An instrument box with a scanner on top stands on a hollow sheet-steel pedestal. Needed: the part that closes the pedestal's top and seats the box. Datum: its centre; x across the track, y along it.

- Pedestal walls: 2.5 mm steel, 284 x 270 mm outside at the top, to be welded to this part.
- Box underside: flat aluminium plate with M6 threads at (±110, ±110), reached from inside the pedestal. It has a 6 mm dowel hole at (0, -112) and a slot at (0, 112). The dowels stay with the pedestal and enter the box by 8 mm.
- The box breathes from the pedestal through a filter mat 236 x 132 x 8 mm under its middle.
- Two plugs with nuts 22 mm across corners hang below the box at (-82, -80) and (-48, -80).
- Load: 30 kg, and a 200 N push 330 mm above.
- The box must return to the same place after removal. Ten a year.

The box must come back to the same place, so this is a thick, flat plate with dowels. S235 welds to the pedestal's walls. The blank is laser cut from 8 mm plate, and the holes are drilled and reamed in a jig.

At 354 x 310 mm it stands out 35 mm and 20 mm beyond the walls, which leaves a ledge for the outside weld. A window of 256 x 186 mm clears the filter mat and both plug nuts. The band left inside the walls, from y = 93 to about 132 mm, holds bolts and dowels where a hand in the pedestal reaches them.

Four 6.6 mm holes pass the M6 bolts. The push gives 200 × 0.33 = 66 N m, or 150 N a bolt over their 220 mm spacing. The dowel holes are reamed 0.02 mm under 6 mm for a press fit, and the plate's full 8 mm grips each pin.

CAD program (CadQuery, mm):

```python
"""Top flange."""

import cadquery as cq

SIDES = (-1, 1)
CORNERS = [(sx, sy) for sy in SIDES for sx in SIDES]  # front left, front right, rear left, rear right
CLEAR = {3: 3.4, 4: 4.5, 5: 5.5, 6: 6.6, 8: 9}
DOWEL = 6
PRESS = 0.02
FLANGE_T = 8
TOP_FLANGE = (354, 310)
TOP_WINDOW = (256, 186)
BOX_BOLT = 110
BOX_DOWEL_Y = 112


def four(x, y):
    return [(sx * x, sy * y) for sx, sy in CORNERS]


BOX_DOWELS = [(0, side * BOX_DOWEL_Y) for side in SIDES]

window = cq.Workplane("XY").rect(*TOP_WINDOW).extrude(FLANGE_T).edges("|Z").fillet(20)

flange = (
    cq.Workplane("XY")
    .rect(*TOP_FLANGE)
    .extrude(FLANGE_T)
    .edges("|Z")
    .fillet(5)
    .cut(window)
)
flange = (
    flange.cut(cq.Workplane("XY").pushPoints(four(BOX_BOLT, BOX_BOLT)).circle(CLEAR[6] / 2).extrude(FLANGE_T))
    .cut(cq.Workplane("XY").pushPoints(BOX_DOWELS).circle((DOWEL - PRESS) / 2).extrude(FLANGE_T))
)

result = flange
```
